Two pressure hoses run along the side of the machine's front arm and are held by bought twin clamps. Each clamp needs a mounting on the arm's wall, which is 8 mm steel. The wall belongs to a welded box that is hard to reach into, so the mounting must not need a nut behind it. Work from the clamp's screw axis. The clamp's foot measures 30 × 67 mm, centred on the axis, and the clamp is 36 mm high. It is held by one M8×45 screw through its middle. The hoses are 22 mm in diameter and lie 16.5 mm either side of the axis. They jerk with every blow of the breaker, and the machine is hosed down. There are two of these mountings on a machine, 400 a year.

The screw passes 36 mm of clamp and has 9 mm left, so that is the thread length to provide. A 12 mm pad gives all of it, 1.1 times the screw's diameter, and leaves 3 mm spare before the screw would meet the arm's wall. The wall itself stays undrilled.

The pad is 30 × 70 mm, the clamp's own foot with 1.5 mm more at each end, so the plastic is supported everywhere. The corners have a 3 mm radius. It is cut from S235, which welds to the arm without special care and is strong enough for an M8 thread. One hole in the middle is tapped M8.

The part in CadQuery (millimetres):

```python
"""Clamp pad."""

import cadquery as cq

CLAMP_PAD_T = 12

result = (
    cq.Workplane("XY")
    .box(30, 70, CLAMP_PAD_T, centered=(True, True, False))
    .edges("|Z")
    .fillet(3)
    .faces(">Z")
    .workplane()
    .hole(8)
)
```
